This fixed base holds an optical encoder's board over a disc that turns with the motor shaft. Datum: foot on the motor's rear bracket z = 0, z rearward, angles from +x.

- Bracket: 22 H7 bore, 2 deep; M2.5 threads at radius 21.3, at 22°, 150° and 270°.
- Board: underside at z = 14.5. Screw holes of 2.7 at radius 21, at 0°, 120° and 232°. For exact place, a 2.05 hole at 205° and a 2.05 x 2.6 slot at 48°, same radius.
- Dust ring: 36 across, 11.7 tall, glued down, its top 0.3 below the board. At 180° its lamp holder, 7.4 wide, reaches out to radius 20.3.
- A hub 12 across turns in the middle.
- Cover: at least 26.3 inside radius; above z = 2.8, ribs leave 23 from the axis at the top, between 5.7 and 10.7 to each side.
- 60,000 a year.

Five posts on a thin ring suit a die casting, and A380 machines cleanly afterwards. The ring is 48 across with a 2.5 floor, which puts the dust ring at its height. A 21.96 spigot, 1.6 long, centres it in the bracket, and a 16 bore leaves 2 mm round the hub.

All posts are milled to 14.5, so the board lies flat on one plane. Each is about 5 across at the top, which leaves 1.25 round an M2.5 thread. Three posts take screws. The other two have reamed 2 mm holes for dowels, 41 mm apart, so a small error at a dowel turns the board very little.

A wall 5 high surrounds the dust ring with 0.2 to spare, which places it for gluing. It is open at the three fixing screws and at the lamp holder. Its outside radius of 23 passes the cover's ribs.

CAD program (build123d, mm):

```python
"""Encoder carrier."""

import math
from build123d import *

SIDE = 60
LEAD_IN = 0.4
STOCK = 0.5  # machining stock on the die casting
DRAFT = 1.5
CORE_DRAFT = 3
M25_CLEAR = 2.9
PITCH = {2: 0.4, 2.5: 0.45, 3: 0.5, 4: 0.7}
SPIGOT_PLAY = 0.04
BOSS_R = 3
DOWEL_D = 2
CARRIER_PILOT_D = 22
CARRIER_D, CARRIER_FLOOR, CARRIER_BORE, CARRIER_SPIGOT = 48, 2.5, 16, 1.6
CARRIER_WALL_R, CARRIER_WALL_H = 18.2, 5
CARRIER_SCREW_R, CARRIER_SCREWS = 21.3, (22, 150, 270)
POST_R, POST_D, POST_H, POSTS, POST_THREAD = 21, 5, 14.5, (0, 120, 232), 7.5
DOWEL_POSTS = (48, 205)
BOARD_DOWEL_IN = 4
HOLDER_W = 7.4
UP = (Align.CENTER, Align.CENTER, Align.MIN)


def polar(radius, angle):
    return radius * math.cos(math.radians(angle)), radius * math.sin(math.radians(angle))


def lean(depth, angle):
    """How far a face with this draft moves over this depth."""
    return depth * math.tan(math.radians(angle))


def half_section(*points):
    """A closed outline of (radius, z), to be revolved about z."""
    with BuildSketch(Plane.XZ) as section:
        with BuildLine():
            Polyline(*points, close=True)
        make_face()
    return section.sketch


def tapped_hole(d, thread):
    """The room of a blind tapped hole that runs from z = 0 down."""
    core, deep = (d - PITCH[d]) / 2, thread + 2 * PITCH[d]
    with BuildPart() as hole:
        revolve(half_section((0, 1), (d / 2, 1), (d / 2, -thread), (core, -thread), (core, -deep), (0, -deep - lean(core, 20))), Axis.Z)
    return hole.part


def reamed_hole(d, depth):
    """The room of a blind reamed hole, with its pilot hole, that runs from z = 0 down."""
    pilot = d / 2 - 0.1
    with BuildPart() as hole:
        revolve(half_section((0, 1), (d / 2, 1), (d / 2, -depth), (pilot, -depth), (pilot, -depth - 1), (0, -depth - 1 - lean(pilot, 20))), Axis.Z)
    return hole.part


def carrier_casting():
    spigot_end, spigot_r, bore_r = -CARRIER_SPIGOT - STOCK, CARRIER_PILOT_D / 2, CARRIER_BORE / 2
    with BuildPart() as casting:
        revolve(half_section((bore_r - 0.2, spigot_end), (spigot_r + 0.3, spigot_end), (spigot_r + STOCK, -STOCK), (CARRIER_D / 2 + 0.2, -STOCK),
                             (CARRIER_D / 2, CARRIER_FLOOR), (bore_r + 0.2, CARRIER_FLOOR)), Axis.Z)
        # wall round the dust ring, open at the screws and at the emitter's holder
        with BuildSketch(Plane.XY.offset(CARRIER_FLOOR)):
            Circle(CARRIER_D / 2 - 1)
            Circle(CARRIER_WALL_R, mode=Mode.SUBTRACT)
            for angle in CARRIER_SCREWS:
                with PolarLocations(CARRIER_SCREW_R, 1, angle):
                    Rectangle(4 * BOSS_R, 2 * BOSS_R, mode=Mode.SUBTRACT)
            with Locations((-CARRIER_SCREW_R, 0)):
                Rectangle(4 * BOSS_R, HOLDER_W, mode=Mode.SUBTRACT)
        extrude(amount=CARRIER_WALL_H, taper=CORE_DRAFT)
        tall = POST_H + STOCK - CARRIER_FLOOR
        with Locations(*[(*polar(POST_R, angle), CARRIER_FLOOR) for angle in POSTS + DOWEL_POSTS]):
            Cone(POST_D / 2 + lean(tall, DRAFT), POST_D / 2, tall, align=UP)
    return casting.part


spigot_r = (CARRIER_PILOT_D - SPIGOT_PLAY) / 2
with BuildPart() as carrier:
    add(carrier_casting())
    revolve(half_section((0, -CARRIER_SPIGOT), (spigot_r - LEAD_IN, -CARRIER_SPIGOT), (spigot_r, LEAD_IN - CARRIER_SPIGOT), (spigot_r, 0),
                         (SIDE, 0), (SIDE, POST_H), (0, POST_H)), Axis.Z, mode=Mode.INTERSECT)
    with Locations(*[polar(CARRIER_SCREW_R, angle) for angle in CARRIER_SCREWS]):
        Cylinder(M25_CLEAR / 2, CARRIER_FLOOR, align=UP, mode=Mode.SUBTRACT)
    with Locations(*[(*polar(POST_R, angle), POST_H) for angle in POSTS]):
        add(tapped_hole(2.5, POST_THREAD), mode=Mode.SUBTRACT)
    with Locations(*[(*polar(POST_R, angle), POST_H) for angle in DOWEL_POSTS]):
        add(reamed_hole(DOWEL_D, BOARD_DOWEL_IN + 0.5), mode=Mode.SUBTRACT)

result = carrier.part
```
